We need the fixed piece of deck at the end of a flat carrier, between the end wall and a lift platform that rises past it. A 100 kg person may tread on its free edge.

Datum: middle of the end wall's outer face, x across, y inwards. The body is 1,480 mm wide with corners cut at 45° by 82 mm. The platform's edge passes at y = 145.

Support comes from level bars: one along the end from y = 10 to 45, out to x = ±650, and one along each side from x = 695 to 730, starting at y = 90. The body's 10 mm walls end level with these bars, and the deck lies over them too. M6 threads wait at x = ±203 and ±612, y = 25, and at x = ±715, y = 120. Neighbouring deck covers are 6 mm thick, and the top should be flush with no heads standing up. Make 120 a year.

Flushness sets the thickness at 6 mm, so the question is whether that carries a foot on the free edge. The strip ends at y = 139, which leaves 6 mm to the moving platform and 94 mm of overhang past the end bar.

With a 100 mm foot spreading to 288 mm at the bar, the stress would be 981 × 94 / (288 × 6² / 6) = 53 MPa and the dip about 0.3 mm, if the strip were held down all along the bar. Only screws hold it, 406 mm apart and 20 mm behind the bar's edge. In front of a screw, which then pulls with 981 × 94 / 20 = 4.6 kN, the load narrows to about 13 + 2 × 20 = 53 mm. That width alone would give 290 MPa; at the bar's edge the two spreads meet, at about their mean of 170 MPa. Midway between screws the strip also twists, by 46,100 × 203 / (80,000 × 137 × 6³ / 3) = 0.012 rad, so the edge dips about 1.4 mm. S235 plate, which yields at 235 MPa, still carries that. The piece weighs about 9 kg and is seldom lifted, so aluminium would gain little.

It is laser-cut to the body's outline, 2 mm inside it all round, with the cut corners rounded to 6 mm. Six M6 countersinks, 3.4 mm deep, keep the heads level with the deck. Grey paint finishes it.

The part in build123d (millimetres):

```python
"""End strip. The origin is the middle of the carrier, at the height of the strip's underside; the end wall's outer face is at y = -1490, and +y runs inwards."""

import math
from build123d import *

HALF_W = 740
HALF_L = 1490
BAND_CUT = 82
COVER_T, COVER_INSET, SEAM = 6, 2, 2
SEAM_Y = (360, 1088, 1350)
EDGE_SCREW_X = 715
END_SCREW_Y = 1465
END_SCREW_X = (203, 612)
END_STRIP_Y = 1370
CLEAR = {3: 3.4, 4: 4.5, 5: 5.5, 6: 6.6, 8: 9, 10: 11, 12: 13.5}
SINK = 2.24  # head of ISO 10642 over its thread


def pair(x, y=0):
    return [(-x, y), (x, y)]


def corners_of(profile):
    """(radius, z) round a turned section that is given as (diameter, z) or (diameter, z, chamfer)."""
    points = [Vector(p[0] / 2, p[1]) for p in profile]
    out = []
    for k, p in enumerate(points):
        neighbours = (points[k - 1], points[(k + 1) % len(points)])
        out += [p + (q - p).normalized() * profile[k][2] for q in neighbours] if len(profile[k]) > 2 else [p]
    return [(p.X, p.Y) for p in out]


def half_section(profile):
    with BuildSketch(Plane.XZ) as half:
        Polygon(*corners_of(profile), align=None)
    return half.sketch


def sink_tool(profile, spots, plane):
    """Takes a turned shape out of the piece at each spot of the plane."""
    tool = Solid.revolve(half_section(profile).face(), 360, Axis.Z)
    add([tool.moved(plane.location * Pos(*spot)) for spot in spots], mode=Mode.SUBTRACT)


def countersunk(spots, d, depth, plane):
    cone = (SINK * d - CLEAR[d]) / 2
    sink_tool([(0, 0), (SINK * d, 0), (CLEAR[d], -cone), (CLEAR[d], -depth), (0, -depth)], spots, plane)


def top(z):
    return Plane.XY.offset(z)


def octagon(x, y, cut, radius=0):
    """A plan of the vehicle: half sizes x and y, corners cut and, if so wanted, rounded."""
    with BuildSketch() as plan:
        Rectangle(2 * x, 2 * y)
        chamfer(plan.vertices(), cut)
        if radius:
            fillet(plan.vertices(), radius)
    return plan.sketch


def cut_inside(cut, inset):
    """What is left of a cut corner that far further in."""
    return cut - inset * (2 - math.sqrt(2))


def keep_end(y):
    """Keeps of a plan what lies beyond y toward the front."""
    with Locations((0, -y)):
        Rectangle(2 * HALF_L, HALF_L, align=(Align.CENTER, Align.MAX), mode=Mode.INTERSECT)


COVER_X, COVER_Y = HALF_W - COVER_INSET, HALF_L - COVER_INSET
END_STRIP_SCREWS = pair(EDGE_SCREW_X, -END_STRIP_Y) + [spot for x in END_SCREW_X for spot in pair(x, -END_SCREW_Y)]

with BuildPart() as strip:
    with BuildSketch():
        add(octagon(COVER_X, COVER_Y, cut_inside(BAND_CUT, COVER_INSET), 6))
        keep_end(SEAM_Y[2] + SEAM / 2)
    extrude(amount=COVER_T)
    countersunk(END_STRIP_SCREWS, 6, COVER_T, top(COVER_T))

result = strip.part
```
